This cover closes the front of a reception robot, between a pan about 445 mm wide at the foot and a cap about 330 mm wide at the top; it holds a 2.9 kg display and two sensors, shows no screws in front, and 2,000 are needed a year. Seen from the side the body is a C, open to the rear; the cover's side edges meet the two white shells that line it, a tub and, from 22.5 mm below the display's middle upward, a liner. Measured from the middle of the display's front face, the glass is 297 x 518 x 3 mm, and the 278 x 488 x 12 mm panel behind it has M4 threads 200 x 100 mm apart and a 110 x 70 x 10 mm driver box 98 mm above the middle. Two 25 mm steel uprights stand 98 mm to each side, their front faces 25 mm behind, drilled at heights of -197.5, -17.5 and +162.5 mm; a 60 x 17 x 12 mm camera 293 mm above must look 48 degrees below level when the face leans back 9.5 degrees, and a range sensor looks straight out 285 mm below. Two 2.9 mm thread-forming screws hold each: those of the camera's bracket stand 44 mm apart, 270.5 mm above the middle, with the bracket 11.25 mm behind the face; those of the range sensor stand 40 mm apart, with its board 12 mm behind.

A large curved cover at 2,000 a year suits injection moulding: ABS, 3 mm thick, with the mould opening square to the screen.

The display lies in a 16 mm deep recess with 1 mm of room round the glass, which ends flush. The glass rests on a narrow dam, with a 6 mm wide groove round it for an elastic bead. Four pads rise 1 mm to the panel's back, so the M4 screws carry the 2.9 kg and the bead only seals. Of the two 144 x 205 mm windows behind the panel, the upper one lets the driver box through.

Six bosses reach back to the uprights and take heat-set M4 inserts. Their screws come from behind, so none shows. A brow standing 22 mm proud gives the camera its downward view through a 58 x 12 mm window; a 24 x 5 mm slot serves the range sensor. Ribs along the seams end in tongues that reach 4 mm into the neighbouring shells and centre the cover.

CAD program (FreeCAD, mm):

```python
"""Front shell. y = 0 is the screen's face, z runs up along it, and the middle of the display's front face lies at z = 557.5."""

import math
import FreeCAD as App
import Part
from FreeCAD import Vector

wall = 3
gap = 0.4  # between two shells
draft = 1.5
cove = wall / 2  # radius of the inside corners between a moulding's walls
clear = {3: 3.4, 4: 4.5, 5: 5.5, 6: 6.6, 8: 9}  # ISO 273 clearance holes
pilot = {2.2: 1.7, 2.9: 2.3, 3.5: 2.8}  # for thread-forming screws
insert_d, insert_l = 5, 6  # heat-set insert M4
sprue_hole_d = 6.5  # where a sprue is drilled out
guide_reach, guide_depth, guide_play, guide_lead = 4, 5, 0.3, 1.2  # ribs whose tongues centre each body shell in the next
bond_t, bond_w = 2, 6  # groove for the elastic bead under each screen's glass
body_rows = [(205, 222.5, 0, 193, -227, 0.85, 0.8, 0), (240, 222, 0, 193, -226, 0.85, 0.8, 0),
             (270, 217, 15, 191, -216, 0.85, 0.81, 0), (300, 210, 30, 188, -204, 0.85, 0.82, 0),
             (340, 205, 55, 181, -197, 0.85, 0.83, 0), (400, 198, 85, 171, -197, 0.85, 0.84, 0),
             (500, 187, 93, 154, -205, 0.85, 0.86, 0), (600, 178, 79, 138, -215, 0.85, 0.88, 0),
             (700, 171, 65, 123, -225, 0.85, 0.9, 0), (800, 166, 46, 108, -222, 0.85, 0.91, 0.5),
             (870, 164, 32, 97, -202, 0.85, 0.91, 3), (935, 160, 22, 87, -182, 0.85, 0.91, 3)]
lean = 9.5
RIGHT, AHEAD = Vector(1, 0, 0), Vector(0, 1, 0)
SPINE = App.Placement(Vector(0, 230, 0), App.Rotation(RIGHT, lean))  # y = 0 is the screen's face, z runs up along it
TO_SPINE = SPINE.inverse().toMatrix()
seam_corners, seam_radii = [(-300, 896), (54, 833.5), (137, 254), (-300, 231)], {1: 75, 2: 125}  # white lies inside
strip_shift, strip_taper = 13, 2.5  # the liner's edge strips narrow rearward, for draft
brow_root, brow_tip, brow_top = (151, 0, 835), (124, 22, 849), (127, 0, 882)  # on the spine
cap_split_rise, cap_split_slope = 3, 8.5  # seam between cap and front shell
liner_split = 535  # seam between liner and tub
front_guides = (320, 410, 500, 590, 690, 790)
belly_edge = 210
band_start = 38  # seam between front shell and belly pan
glass, glass_z, glass_room = (297, 518, 3), 557.5, 1
panel, tray_depth, tray_window = (278, 488, 12), 16, (144, 205)  # 21.5 inch panel
panel_holes = (200, 100)
tray_screws = (360, 540, 720)
eye_window, eye_along = (58, 12, 3.5), 13.5
low_window, low_window_z = (24, 5), 270
low_boss_x, low_sensor_y = 20, -12
mount_t = 1.5
mount_y = -12
mount_screw = (22, 828)
tube = 25
upright_x, upright_y = 98, -37.5
SIDES = (-1, 1)
FORWARD = App.Rotation(RIGHT, -90)  # turns z to +y


def sin(angle):
    return math.sin(math.radians(angle))


def cos(angle):
    return math.cos(math.radians(angle))


def tan(angle):
    return math.tan(math.radians(angle))


def corners(length, width, x=0, y=0):
    return [(x + i * length / 2, y + k * width / 2) for i in SIDES for k in SIDES]


brow_angle = math.degrees(math.atan2(brow_tip[2] - brow_root[2], brow_tip[1]))
EYE = (App.Placement(Vector(0, *brow_root[1:]), App.Rotation(RIGHT, brow_angle))
       * App.Placement(Vector(0, eye_along, 0), App.Rotation()))  # on the spine; z points into the brow


def outline(points, radii={}, grow=0):
    """A polygon with rounded corners; radii: {corner: radius}. Only convex ones can grow."""
    turns = []
    for k, p in enumerate(points):
        u = (points[k - 1] - p).normalize()
        v = (points[(k + 1) % len(points)] - p).normalize()
        half = math.degrees(u.getAngle(v)) / 2
        inward = (u + v).normalize()
        p = p - inward * (grow / sin(half))
        if k in radii:
            r = radii[k] + grow
            reach = r / tan(half)
            turns.append((p + u * reach, p + inward * (r / sin(half) - r), p + v * reach))
        else:
            turns.append((p,))
    edges = []
    for k, turn in enumerate(turns):
        if len(turn) == 3:
            edges.append(Part.Arc(*turn).toShape())
        edges.append(Part.makeLine(turn[-1], turns[(k + 1) % len(turns)][0]))
    return Part.Wire(edges)


def across(points, radii={}, grow=0, half=400):
    """A side view (y, z) drawn across the robot."""
    wire = outline([Vector(-half, y, z) for y, z in points], radii, grow)
    return Part.Face(wire).extrude(Vector(2 * half, 0, 0))


def below(shape, frame):
    """What lies under z = 0 of that frame."""
    return shape.cut(Part.makeBox(4000, 4000, 4000, Vector(-2000, -2000, 0)).transformed(frame.toMatrix()))


def peg(x, z, d, y0, y1, taper=draft):
    """A round boss or core pin along y, d across at y1 and thicker toward y0."""
    length = abs(y1 - y0)
    base, way = Vector(x, y0, z), Vector(0, math.copysign(1, y1 - y0), 0)
    if not taper:
        return Part.makeCylinder(d / 2, length, base, way)
    return Part.makeCone(d / 2 + length * tan(taper), d / 2, length, base, way)


def rounded(z, length, width, r):
    """A level rectangle with rounded corners."""
    x, y = length / 2, width / 2
    return outline([Vector(-x, -y, z), Vector(x, -y, z), Vector(x, y, z), Vector(-x, y, z)], dict.fromkeys(range(4), r))


def window(size, z0, z1, frame):
    """A cutter for a rounded opening."""
    return Part.Face(rounded(z0, *size)).extrude(Vector(0, 0, z1 - z0)).transformed(frame.toMatrix())


def tapered(*levels):
    """A block with straight flanks through levels (z, length, width, corner radius)."""
    return Part.makeLoft([rounded(*level) for level in levels], True, True)


def flanks(size, r, z0, z1, inset):
    """A rounded block that has its size at z0 and narrows by the draft toward z1."""
    return tapered(*[(z, size[0] - 2 * less, size[1] - 2 * less, max(r - less, 0.5)) for z in (z0, z1) for less in [inset + abs(z - z0) * tan(draft)]])


def coved(room, r):
    """A room whose lowest face has rounded edges."""
    return room.makeFillet(r, min(room.Faces, key=lambda face: face.CenterOfMass.z).Edges)


def plan(z, half, widest, front, rear, front_full, rear_full, taper, inset=0):
    """A level section: four quarters, each as full as its corner asks (0.71 is an ellipse)."""
    half, front, rear = half - inset, front - inset, rear + inset
    quarters = []
    for side in SIDES:
        for y, full in ((front, front_full), (rear, rear_full))[::-side]:
            tip, corner, flank = Vector(0, y, z), Vector(side * (half + (y - widest) * tan(taper)), y, z), Vector(side * half, widest, z)
            reach = 4 * full - 2.75
            poles = [tip, tip + (corner - tip) * reach, corner, flank + (corner - flank) * reach, flank]
            curve = Part.BezierCurve()
            curve.setPoles(poles[::-1] if len(quarters) % 2 else poles)
            quarters.append(curve.toShape())
    return Part.Wire(quarters)


def even(rows, heights):
    """Rows at the given heights, on curves that pass through the given rows and never overshoot them."""
    steps = [b[0] - a[0] for a, b in zip(rows, rows[1:])]
    rates = [[(v - u) / h for u, v in zip(a, b)] for a, b, h in zip(rows, rows[1:], steps)]
    slopes = [rates[0], *([2 * p * q / (p + q) if p * q > 0 else 0 for p, q in zip(a, b)] for a, b in zip(rates, rates[1:])), rates[-1]]
    out = []
    for z in heights:
        k = min(sum(z > row[0] for row in rows[1:]), len(steps) - 1)
        t, h = (z - rows[k][0]) / steps[k], steps[k]
        out.append([(1 + 2 * t) * (1 - t) ** 2 * a + t * (1 - t) ** 2 * h * p + t * t * (3 - 2 * t) * b + t * t * (t - 1) * h * q
                    for a, b, p, q in zip(rows[k], rows[k + 1], slopes[k], slopes[k + 1])])
    return out


def hull(rows, count, inset=0):
    """The body's skin through these rows, on the spine."""
    low, high = rows[0][0], rows[-1][0]
    sections = [plan(*row, inset) for row in even(rows, [low + (high - low) * k / (count - 1) for k in range(count)])]
    return Part.makeLoft(sections, True, False, False, 8).transformed(TO_SPINE)


def behind_face(shape, inset):
    """What lies so far behind the screen's face."""
    return below(shape, App.Placement(Vector(0, -inset, 0), FORWARD))


def brow(inset):
    """The hood over the depth camera."""
    root, tip, top = (Vector(*p) for p in (brow_root, brow_tip, brow_top))
    n = (top - tip).cross(root - tip)
    faces = [(EYE.Base, EYE.Rotation.multVec(Vector(0, 0, -1))), (tip, RIGHT.cross(tip - top))]
    faces += [(Vector(side * tip.x, tip.y, tip.z), Vector(side * n.x, n.y, n.z)) for side in SIDES]
    half = root.x - 2 - inset
    hood = Part.makeBox(2 * half, 44, 100, Vector(-half, -12, tip.z - 50))
    for point, normal in faces:
        normal.normalize()
        hood = below(hood, App.Placement(point - normal * inset, App.Rotation(Vector(0, 0, 1), normal)))
    return hood


def white_side(grow=0):
    return across(seam_corners, seam_radii, grow).transformed(TO_SPINE)


def front_side(grow=0):
    """All that lies on the front shell's side of its seams."""
    block = across([(band_start, belly_edge + 1), (320, belly_edge + 1), (320, 1000), (band_start, 1000)], grow=grow, half=300)
    cap_split = (App.Placement(Vector(0, brow_tip[1], brow_tip[2] + cap_split_rise), App.Rotation(RIGHT, cap_split_slope))
                 * App.Placement(Vector(0, 0, grow), App.Rotation()))
    return below(block.transformed(TO_SPINE), cap_split).cut(white_side(-grow))


def first_hit(shape, start, way):
    inside = Part.makeLine(start, start + way * 400).common(shape)
    hits = [vertex.Point for vertex in inside.Vertexes if (vertex.Point - start).Length > 0.01]
    return min(hits, key=lambda point: (point - start).Length)


def guide(seam, length, neighbour):
    """A rib, so long, on the right wall; its tongue reaches rearward past the seam, inside the room of the neighbouring shell."""
    edge, back = -guide_play, -guide_depth
    points = [(edge, 1.5), (edge, -1), (edge - guide_lead, -guide_reach), (back, -guide_reach), (back - length * tan(0.75), length), (15, length), (15, 1.5)]
    rib = Part.Face(outline([Vector(x, y, -2) for x, y in points])).extrude(Vector(0, 0, 4))
    tip = 1.2
    root = tip + 2 * (length + guide_reach) * tan(0.6)
    wedge = across([(length, -root / 2), (length, root / 2), (-guide_reach, tip / 2), (-guide_reach, -tip / 2)], half=20)
    return rib.common(wedge).translated(first_hit(neighbour, seam, RIGHT))


def tray(grow=0, ahead=2):
    """The recess for the large display, on the spine; the glass lies on a narrow dam, with its bead in the groove round it."""
    more, fuller = 2 * (glass_room + grow), grow / 3  # the groove's back is rounded more fully, so that it runs into the side walls
    length, width, r = glass[0] + more + fuller, glass[1] + more + fuller, grow + fuller
    flare = 0.3 + ahead / 20
    back = -glass[2] - bond_t - grow
    recess = coved(tapered((back, length, width, 2 + r), (ahead, length + flare, width + flare, 2 + flare / 2 + r)), cove + r)
    if not grow:
        recess = recess.cut(flanks((length, width), 4 + bond_w, -glass[2] - bond_t - 1, -glass[2], bond_w))
    size = panel[0] + more + 1, panel[1] + more + 1
    recess = recess.fuse(coved(tapered((-tray_depth - grow, *size, 2 + grow), (0, size[0] + 1, size[1] + 1, 2.5 + grow)), cove + grow))
    if grow:
        # where the panel's room meets the back of the groove
        rim = [edge for edge in recess.Edges
               if abs(edge.BoundBox.ZMin - back) < 0.01 and abs(edge.BoundBox.ZMax - back) < 0.01
               and abs(edge.CenterOfMass.x) < size[0] / 2 + 2 and abs(edge.CenterOfMass.y) < size[1] / 2 + 2]
        recess = recess.makeFillet(cove, rim)
    return recess.transformed(App.Placement(Vector(0, 0, glass_z), FORWARD).toMatrix())


def lies_on(edge, shape):
    """Whether the middle of an edge lies on the skin of a shape."""
    middle = Part.Vertex(edge.valueAt((edge.FirstParameter + edge.LastParameter) / 2))
    return shape.Shells[0].distToShape(middle)[0] < 0.01


def front_room(body_room):
    """The inside of the front shell, rounded where the display's recess meets the side walls."""
    recess = tray(wall, ahead=32)
    room = body_room.cut(recess)
    room = room.makeFillet(cove, [edge for edge in room.Edges if lies_on(edge, recess) and lies_on(edge, body_room)])
    return behind_face(room, wall).fuse(brow(wall))


def brow_cove():
    """Rounds the corner between the brow and the flat of the screen's face."""
    (half, y, z), leg = brow_root, cove
    points = [(y, z - leg), (y, z), (y + leg * cos(brow_angle), z + leg * sin(brow_angle)), (y - leg / 2, z + leg / 2)]
    return across(points, {1: cove}, half=half - 2 * wall)


tray_places = [(side * upright_x, z) for z in tray_screws for side in SIDES]
tray_seat = upright_y + tube / 2
panel_places = corners(*panel_holes, 0, glass_z)
low_z = SPINE.inverse().multVec(Vector(0, body_rows[2][3], low_window_z)).z

body_room = hull(body_rows, 24, wall)
shell = behind_face(hull(body_rows, 24), 0).fuse(brow(0)).cut(tray())
shell = shell.common(front_side(-gap / 2)).cut(front_room(body_room))

added, removed = [brow_cove()], []

liner_rows = [(z, half, widest + strip_shift, front + strip_shift, *rest, max(taper, strip_taper)) for z, half, widest, front, *rest, taper in body_rows[5:]]
liner_room = hull(liner_rows, 16, wall)
white = white_side()
mid_wall = behind_face(hull(body_rows, 24, wall / 2), wall / 2)  # the ribs end within the wall
for z in front_guides:
    seam = first_hit(white, Vector(0, 20, z), -AHEAD)
    rib = guide(seam, 50, body_room if z < liner_split else liner_room).common(mid_wall)
    added += [rib, rib.mirror(Vector(0, 0, 0), RIGHT)]

for x, z in panel_places:  # the panel is screwed to these pads, and the bead only seals and steadies the glass
    added.append(peg(x, z, 2.5 * 4, -tray_depth - 0.5, -glass[2] - panel[2], 10))
    removed.append(Part.makeCylinder(clear[4] / 2, 4 * wall, Vector(x, -tray_depth - 3 * wall, z), AHEAD))

for x, z in tray_places:  # bosses for inserts
    added.append(peg(x, z, 2 * insert_d, -tray_depth - 1, tray_seat))
    removed.append(peg(x, z, insert_d, tray_seat - 1, tray_seat + insert_l, 0))
    removed.append(peg(x, z, insert_d - 0.4, tray_seat, -tray_depth - wall / 2, 0.75))

for side in SIDES:
    place = App.Placement(Vector(0, -tray_depth, glass_z + side * (tray_window[1] / 2 + 16)), FORWARD)
    removed.append(window((*tray_window, 10), -wall - 1, wall + 1, place))
removed.append(Part.makeCylinder(sprue_hole_d / 2, 2 * (wall + 1), Vector(0, -tray_depth - wall - 1, glass_z), AHEAD))
removed.append(window(eye_window, -1, wall + 0.3, EYE))

r = low_window[1] / 2
x = low_window[0] / 2 - r
ends = [Part.Arc(Vector(side * x, low_sensor_y, low_z - r), Vector(side * (x + r), low_sensor_y, low_z),
                 Vector(side * x, low_sensor_y, low_z + r)).toShape() for side in SIDES]
lines = [Part.makeLine(Vector(-x, low_sensor_y, low_z + k * r), Vector(x, low_sensor_y, low_z + k * r)) for k in SIDES]
removed.append(Part.Face(Part.Wire([ends[0], lines[0], ends[1], lines[1]])).extrude(AHEAD * 20))

seats = [(side * mount_screw[0], mount_y + mount_t / 2, mount_screw[1]) for side in SIDES]
for x, y, z in seats + [(side * low_boss_x, low_sensor_y, low_z) for side in SIDES]:  # bosses
    length = -y - wall + 1.2
    added.append(peg(x, z, 6, y + length, y, 1))
    removed.append(peg(x, z, pilot[2.9] - 0.2, y - 1, y + length - 0.3, 0.6))

result = shell.multiFuse(added).removeSplitter().cut(removed)
Part.show(result)
```
